An oil tank with a pump set on its lid must stand level on a welded steel deck that is never quite flat. Two adjustable feet carry its front end. Design the fixed half of a foot, the piece on the tank.

- The tank's underside is 40 mm above the deck. Its sheet there is 4 mm thick and must not be pierced.
- An M16 hexagon screw, 25 mm long with a 10 mm head, stands head-down on the deck. An 8 mm locknut tightens up against this piece.
- The full tank weighs about 330 kg on four supports, so allow 1 kN here, with pump vibration.
- Oil and dust around it. Twelve a year.

The stack under the tank sets the height. From 40 mm, the screw's head takes 10 and the locknut 8, which leaves 22. A 20 mm boss keeps 2 mm free between head and nut, so the foot can be lowered or raised a little from there.

It is turned from S235 bar and welded to the tank. At 32 mm diameter it has 8 mm of wall round the M16 thread and a broad face for the locknut. The weld runs round a 100 mm circumference, ample for 1 kN on thin sheet.

The thread goes right through, which is simpler to tap than a blind hole. The tank's sheet closes its top. In the middle setting the 25 mm screw is engaged by 15 mm and ends 5 mm short of the sheet. Both ends have a 1 mm chamfer.

CAD program (CadQuery, mm):

```python
"""Tank leg."""

import cadquery as cq

LEG_D = 32
LEG_BOSS = 20

leg = (
    cq.Workplane("XY")
    .circle(LEG_D / 2)
    .extrude(LEG_BOSS)
    .faces("<Z or >Z")
    .edges()
    .chamfer(1)
    .faces(">Z")
    .workplane(origin=(0, 0, LEG_BOSS))
    .hole(16)
)

result = leg
```
